Four small upright shafts in a tablet press, two in each powder feeder, each turn one paddle at 125 rpm and are driven by a bronze gear (module 2, 80 teeth, 9.6 mm wide) whose axis is 104 mm away. With heights from the underside of the feeder's gear plate, plastic bushes with a 16.05 mm bore sit at 0 to 5 mm and 15 to 20 mm, the gear room lies between them, the cover ends at 21 mm, and the paddle's hub with its 11.05 mm square hole hangs from 0.3 to 15.7 mm below, held by an M5 set screw that bears on a flat of the square. The paddle must slip off downward for washing, a jam can put 800 N on the teeth before a safety coupling slips, food powder surrounds the lower end, and 240 are needed a year.

At 104 mm from an 80-tooth gear of module 2, the mate has 24 teeth. Gear and shaft are one piece, so there is no key or press fit to work loose, and the gear's faces keep the shaft between its two bushes.

The journals are 15.95 mm for 0.1 mm of play in the bushes. Below them the shaft is milled to an 11 mm square, whose corners measure 15.6 mm and so still fit inside the round. The square drives the paddle and lets it slide off.

In a jam 800 N acts at 24 mm radius, or 19.2 N·m. That twists the square with 19,200 / (0.208 × 11³) = 69 MPa, and one tooth's root sees 800 / (9.6 × 2 × 0.34) = 123 MPa.

Stainless 420 stands both stresses, resists washing water and can be hardened for the teeth and journals. The piece is turned, hobbed and milled, then hardened and ground on the journals.

The part in build123d (millimetres):

```python
"""Paddle pinion, upright as in the feeder; the underside of the gear plate is at z = 20."""

import math
from build123d import *

CUT = Mode.SUBTRACT


def sin(angle):
    return math.sin(math.radians(angle))


def cos(angle):
    return math.cos(math.radians(angle))


def tan(angle):
    return math.tan(math.radians(angle))


def polar(radius, angle, about=(0, 0)):
    return about[0] + radius * cos(angle), about[1] + radius * sin(angle)


RUN = 0.05  # play of a running fit, off the shaft
FEEDER_LEVELS = (4, 20, 25, 35, 41)  # floor, top of housing, floor of gear room, top of gear plate, top of cover
FEEDER_MODULE = 2
PINION_TEETH = 24


def level(z):
    return Plane.XY.offset(z)


def block(x, y, z, mode=Mode.ADD):
    """A box between two values on each axis."""
    with Locations((sum(x) / 2, sum(y) / 2, sum(z) / 2)):
        Box(abs(x[1] - x[0]), abs(y[1] - y[0]), abs(z[1] - z[0]), mode=mode)


def outline(points, plane=Plane.XY):
    """A polygon; a third number rounds that corner, or chamfers it if it is negative."""
    if sum(a[0] * b[1] - b[0] * a[1] for a, b in zip(points, [*points[1:], points[0]])) < 0:
        points = points[::-1]
    with BuildSketch(plane) as sketch:
        Polygon(*[point[:2] for point in points], align=None)
        for u, v, size in [point for point in points if any(point[2:])]:
            (fillet if size > 0 else chamfer)(sketch.vertices().sort_by_distance((u, v, 0))[0], abs(size))
    return sketch.sketch


def half_section(*points):
    """The (radius, z) outline of a turned piece."""
    return outline(list(points), Plane.XZ)


def steps(start, *lands, lead_in=1, edge=0, root=0):
    """The half section of a shaft: (diameter, end) of each land. Its ends have a lead-in, its shoulders a chamfered edge and a root radius."""
    points = [(0, start), (lands[0][0] / 2, start, -lead_in)]
    for (d0, z), (d1, _) in zip(lands, lands[1:]):
        points += [(d0 / 2, z, root if d0 < d1 else -edge), (d1 / 2, z, -edge if d0 < d1 else root)]
    diameter, end = lands[-1]
    return half_section(*points, (diameter / 2, end, -lead_in), (0, end))


def gear_outline(module, teeth, backlash, helix=0, z=0, turn=0):
    """Involute teeth of 20 degrees, one of them on +x."""
    radius, pressure = module * teeth / cos(helix) / 2, math.atan(tan(20) / cos(helix))
    base, root, tip = radius * math.cos(pressure), radius - 1.25 * module, radius + module

    def half_tooth(r):
        roll = math.acos(min(base / r, 1))
        return math.degrees(math.pi / 2 / teeth - backlash / 2 / radius + math.tan(pressure) - pressure - math.tan(roll) + roll)

    foot = max(base, root)
    radii = [foot + (tip - foot) * part for part in (0, 0.15, 0.4, 0.7, 1)]
    with BuildSketch(level(z)) as sketch:
        edges = []
        for k in range(teeth):
            middle, step = turn + 360 * k / teeth, 360 / teeth
            for side in (-1, 1):
                edges.append(Edge.make_spline([Vector(polar(r, middle + side * half_tooth(r))) for r in radii]))
                if foot > root:
                    edges.append(Edge.make_line(*[polar(r, middle + side * half_tooth(foot)) for r in (root, foot)]))
            edges.append(Edge.make_three_point_arc(*[polar(tip, middle + side * half_tooth(tip)) for side in (-1, 0, 1)]))
            edges.append(Edge.make_three_point_arc(*[polar(root, middle + angle) for angle in (half_tooth(foot), step / 2, step - half_tooth(foot))]))
        make_face(edges)
    return sketch.sketch


FLOOR_Z, HOUSING_H, GEAR_FLOOR_Z, GEAR_TOP_Z, COVER_TOP_Z = FEEDER_LEVELS
FEEDER_GEAR_Z, IDLER_PIN_D = (GEAR_FLOOR_Z + 0.2, GEAR_TOP_Z - 0.2), 12
FEEDER_BUSHES = {"Pinion": (16, 20, 5), "Shaft": (20, 24, 5), "Stirrer": (25, 30, 5), "Idler": (IDLER_PIN_D + RUN, 18, GEAR_TOP_Z - GEAR_FLOOR_Z - 2 * RUN)}  # bore, seat, length
PADDLE_SQUARES = {"Filling": 11, "Inlet": 14}


def square_end(across_flats):
    with PolarLocations(0, 4):
        block((across_flats / 2, 15), (-15, 15), (0, HOUSING_H - 0.3), CUT)


def feeder_teeth(teeth):
    extrude(gear_outline(FEEDER_MODULE, teeth, 0.08 * FEEDER_MODULE, z=FEEDER_GEAR_Z[0]), FEEDER_GEAR_Z[1] - FEEDER_GEAR_Z[0])


with BuildPart() as pinion:
    revolve(steps(FLOOR_Z + 1, (FEEDER_BUSHES["Pinion"][0] - RUN, COVER_TOP_Z), lead_in=0.5))
    feeder_teeth(PINION_TEETH)
    square_end(PADDLE_SQUARES["Filling"])

result = pinion.part
```
